Along one 994 mm side of a simulator's six-sided deck, this trim covers the raw edge of the deck and the collar of a cloth skirt that is fixed to the frame below it. The cloth is 1 mm thick, the deck's top is flat, and M4 threads in the frame lie 16 mm inside the trim's outer face at 60, 310, 560 and 810 mm from its front end. Over the trim's last 110 mm at the rear stands the seat's side panel, its lower edge 2.5 mm above the deck. It meets its neighbours where the outline turns by 47.5 degrees at the front and 72.7 degrees at the rear, shoes and hands touch it, and 20 are needed a year.

Two faces need covering, the deck's margin and the cloth below it, so an angle section fits. It is sawn from 6063-T6 angle of 25 × 50 × 2 mm.

The 25 mm flange lies on the deck and is wide enough for screws 16 mm in from the edge. The 50 mm leg hangs down over the cloth and hides the top of the collar. At 2 mm the flange makes only a low step underfoot, and it passes under the seat's side panel with 0.5 mm to spare, less the coat; a 3 mm angle would not go in.

The ends are mitred at half of each turn, 23.8 and 36.4 degrees, so the trim closes round the corners without gaps. The sawn ends are filed to a 0.3 mm chamfer, because hands and cloth touch them.

Four 5 mm holes give the M4 screws some play to line up the corners. They are drilled in a jig, and the band is then powder-coated.

The model, in build123d:

```python
"""Right band, drawn upside down: from the outer top corner of its front end, x runs to the rear, y inward over the deck and z down."""

import math
from collections import namedtuple
from build123d import *

EDGE_BREAK = 0.3
CLEAR = {3: 3.4, 4: 4.5, 5: 5.5, 6: 6.6, 8: 9, 10: 11}
DECK_Z = 950
DECK = [(-545, -345), (-132, -586), (817, -291), (817, 291), (-132, 586), (-545, 345)]
BAND = (25, 50, 2)  # angle: flange, leg, wall
BAND_SCREW_IN = 16
BAND_SCREWS = [(70, 240, 410), (60, 310, 560, 810), (141, 441)]  # along the short, the long and the rear edge
FRONT_SCREW_Y = 225
Z = Vector(0, 0, 1)
CUT = Mode.SUBTRACT
Bore = namedtuple("Bore", "at along d depth tap reamed blind", defaults=(0, False, False))


def tan(angle):
    return math.tan(math.radians(angle))


def inset(corners, distance):
    """The corners of a polygon whose sides have moved in by distance."""
    points = [Vector(*c) for c in corners]
    normals = [Z.cross(points[(k + 1) % len(points)] - p).normalized() for k, p in enumerate(points)]
    return [p + (normals[k - 1] + normals[k]) * (distance / (1 + normals[k - 1].dot(normals[k]))) for k, p in enumerate(points)]


def half_section(points):
    """A face through (radius, z) points, to be revolved about z."""
    return Face(Wire.make_polygon([(r, 0, z) for r, z in points]))


def plain(at, along, d, depth):
    return Bore(Vector(at), Vector(along), d, depth)


def drill(holes):
    """Cuts holes from the part in hand: threads at their major diameter, blind holes with the drill's point."""
    cutters = []
    for hole in holes:
        r, (m, thread) = hole.d / 2, hole.tap or (hole.d, hole.depth)
        outline = [(0, -2), (m / 2, -2), (m / 2, thread), *([(r, thread), (r, hole.depth)] if thread < hole.depth else []), (0, hole.depth + 0.6 * r * hole.blind)]
        cutters.append(Solid.revolve(half_section(outline), 360, Axis.Z).moved(Plane(hole.at, z_dir=hole.along).location))
    if cutters:
        add(cutters, mode=CUT)


Tube = namedtuple("Tube", "section length mitres holes", defaults=((0, 0), ()))


def mitre_ends(length, mitres):
    split(bisect_by=Plane((0, 0, 0), z_dir=(1, -tan(mitres[0]), 0)), keep=Keep.TOP)
    split(bisect_by=Plane((length, 0, 0), z_dir=(1, -tan(mitres[1]), 0)), keep=Keep.BOTTOM)


def rim_edge(number, distance):
    """Start, end and the two mitres of a line that far inside one edge of the deck."""
    points = inset(DECK, distance)
    before, start, end, after = (points[(number + k) % 6] for k in (-1, 0, 1, 2))
    return start, end, ((start - before).get_angle(end - start) / 2, -(end - start).get_angle(after - end) / 2)


def rim_screws(number):
    """The screws that hold band and deck along one edge."""
    if number == 5:
        return [Vector(DECK[0][0] + BAND_SCREW_IN, side * FRONT_SCREW_Y) for side in (-1, 1)]
    if number > 2:
        return [Vector(p.X, -p.Y) for p in rim_screws(4 - number)]
    start, end, _ = rim_edge(number, 0)
    along = (end - start).normalized()
    return [start + along * distance + Z.cross(along) * BAND_SCREW_IN for distance in BAND_SCREWS[number]]


def band_place(number):
    start, end, _ = rim_edge(number, 0)
    return Plane(end + Z * (DECK_Z + BAND[2]), x_dir=start - end, z_dir=-Z)


def edge_band(number):
    start, end, mitres = rim_edge(number, 0)
    return Tube(BAND, (end - start).length, (-mitres[1], -mitres[0]), [plain(band_place(number).to_local_coords(p + Z * (DECK_Z + BAND[2])), Z, CLEAR[4] + 0.5, BAND[2]) for p in rim_screws(number)])


sizes = edge_band(3)

w, h, wall = sizes.section
with BuildPart() as part:
    with BuildSketch(Plane.YZ.offset(-w)):
        Polygon((0, 0), (w, 0), (w, wall), (wall, wall), (wall, h), (0, h), align=None)
    extrude(amount=sizes.length + 2 * w)
    mitre_ends(sizes.length, sizes.mitres)
    chamfer(part.edges().filter_by(Axis.X, reverse=True), EDGE_BREAK)
    drill(sizes.holes)

result = part.part
```
